A small metal daffodil on the side of a candlestick needs the frilled tube at its centre. Distances are along the blossom's axis, from the back of its petals.

- The petals form a funnel that the tube's narrow end rests in. The funnel's inside radius is 3.7 mm at 3.7 mm from the datum, and it opens 33° a side.
- A 3 mm wire comes through from behind. It ends in a flat head, 7 mm across, whose rear face is 6.0 mm from the datum. The head must draw the tube into the funnel.
- All are then brazed together.
- The carton allows the tube to reach 40 mm from the datum.
- It is dusted and handled; 3 N on the rim should do no harm.
- 2,000 a year are needed.

Folding a flat fan gives a fluted cone without a die, which suits 2,000 a year. The fan is laser-cut from 0.6 mm DC01 steel and creased round a mandrel into eight flats, with 2.2 mm inside radius at the creases. One seam, 0.1 mm wide, runs down the middle of a flat.

The narrow end is 6 mm across the flats inside, so the wire passes and its 7 mm head doesn't. The sides open 13°, which puts the 7 mm width 2.2 mm up the tube, where the head bears. Outside, the end is about 7.2 mm across and rests in the petals' funnel.

The flats are under 1 mm wide at the throat and 6.5 mm at the mouth, so the tube starts almost round and becomes clearly fluted. Each ends in a 1.5 mm scallop curled out 25°, which makes the frill and stiffens the rim. The tube is about 32 mm long.

The part in CadQuery (millimetres):

```python
"""Trumpet: the frilled tube. z runs along its axis towards the mouth, from the inner edge of its narrow end, 3.85 mm from the back of the petals."""

import math
import cadquery as cq

SHEET = 0.6  # thickness of the steel
SEAM = 0.1
HEIGHT = 250
FLUTES, TRUMPET_ANGLE, TRUMPET_L, CREASE_R = 8, 13, 31, 2.2
CURL_ANGLE = 25
CURL_R = 1.5
SCALLOP_H = 1.5
THROAT_R = 3


def flute():
    """The plane of a flute's inside, the angle of its creases, and its half widths at throat and mouth."""
    slope, turn = math.radians(TRUMPET_ANGLE), math.pi / FLUTES
    crease, spread = 2 * math.asin(math.cos(slope) * math.sin(turn)), math.sin(slope) * math.tan(turn)
    narrow = THROAT_R * math.tan(turn) - CREASE_R * math.tan(crease / 2) * math.hypot(1, spread)
    plane = cq.Plane(
        origin=(THROAT_R, 0, 0),
        xDir=(math.sin(slope), 0, math.cos(slope)),
        normal=(-math.cos(slope), 0, math.sin(slope)),
    )
    return plane, math.degrees(crease), narrow, narrow + TRUMPET_L * spread


inside, crease, narrow, wide = flute()
curl_z = -SHEET - CURL_R
scallop = (
    cq.Workplane("XY")
    .moveTo(TRUMPET_L, -wide)
    .threePointArc((TRUMPET_L + SCALLOP_H, 0), (TRUMPET_L, wide))
    .close()
    .extrude(-SHEET)
    .rotate((TRUMPET_L, 0, curl_z), (TRUMPET_L, 1, curl_z), CURL_ANGLE)
)
side = cq.Plane(
    origin=(0, narrow, 0),
    xDir=(TRUMPET_L, wide - narrow, 0),
    normal=(wide - narrow, -TRUMPET_L, 0),
)
fold = (
    cq.Workplane(side)
    .moveTo(math.hypot(TRUMPET_L, wide - narrow) / 2, -SHEET / 2)
    .rect(math.hypot(TRUMPET_L, wide - narrow), SHEET)
    .revolve(crease, (0, CREASE_R), (1, CREASE_R))
)
curl = (
    cq.Workplane("YZ", origin=(TRUMPET_L, 0, 0))
    .moveTo(0, -SHEET / 2)
    .rect(2 * wide, SHEET)
    .revolve(CURL_ANGLE, (0, curl_z), (1, curl_z))
)
strip = (
    cq.Workplane("XY")
    .polyline([(0, -narrow), (TRUMPET_L, -wide), (TRUMPET_L, wide), (0, narrow)])
    .close()
    .extrude(-SHEET)
    .union(fold)
    .union(curl)
    .union(scallop)
)

panel = cq.Workplane(obj=strip.val().moved(inside.location))
trumpet = panel
for i in range(1, FLUTES):
    trumpet = trumpet.union(panel.rotate((0, 0, 0), (0, 0, 1), i * 360 / FLUTES))
trumpet = trumpet.cut(
    cq.Workplane("XY").box(HEIGHT, SEAM, HEIGHT).translate((-HEIGHT / 2, 0, 0))
)

result = trumpet
```
